Inside the aluminium bell of a drone motor, 24 magnets need a path for their flux from each one to the next. This ring provides it and holds them.

Requirements:
- Datum: the shoulder at the top of the bell's recess. The recess is 52.0 mm across, 11.5 mm deep and open below.
- The magnets form a circle 49.34 mm across outside. They are 6 mm long, and their upper ends are level with the shoulder.
- Each magnet delivers about 28 µWb (an estimate), half of which goes to either neighbour.
- Ring and magnets are bonded in. The motor peaks at 0.4 N m and 6,000 rpm.
- Air with dust and some damp passes through the motor.
- Mass counts, since the craft flies.
- 400 a year, four in each craft.

Bell and magnets set the diameters, so what remains is the steel and the length. With 0.03 mm all round for adhesive on both faces, the ring is 51.94 mm outside and 49.4 inside. That leaves a wall of 1.27 mm.

Half a magnet's flux, 14 µWb, passes through each section. At the magnets' own length of 6 mm that would be 14/(1.27 x 6) = 1.8 T, where mild steel begins to saturate. At 7 mm it is 1.6 T. One more millimetre is worth its weight; the rest of the recess stays empty.

S235 conducts flux well and turns easily from tube in one chucking. Zinc plating keeps off rust. A 0.3 mm chamfer on the leading outer edge guides the ring into the recess and keeps it clear of the corner.

At peak torque the bond carries about 15 N over 1,100 mm², next to nothing.

The part in FreeCAD (millimetres):

```python
"""Flux ring. Its lower end is on z = 0; its upper end, at z = 7, meets the shoulder in the bell."""

import FreeCAD as App
import Part
from FreeCAD import Vector

FLUX_D = 52
FLUX_BORE = 49.4
FLUX_H = 7
GLUE_GAP = 0.06


def turned(profile):
    """A profile of (radius, length) points, revolved about z."""
    points = [Vector(r, 0, z) for r, z in profile]
    face = Part.Face(Part.makePolygon(points + points[:1]))
    return face.revolve(Vector(0, 0, 0), Vector(0, 0, 1), 360)


FLUX_OUT = (FLUX_D - GLUE_GAP) / 2
FLUX_PROFILE = [(FLUX_BORE / 2, 0), (FLUX_OUT, 0), (FLUX_OUT, FLUX_H - 0.3), (FLUX_OUT - 0.3, FLUX_H), (FLUX_BORE / 2, FLUX_H)]

ring = turned(FLUX_PROFILE)

result = ring
Part.show(result)
```
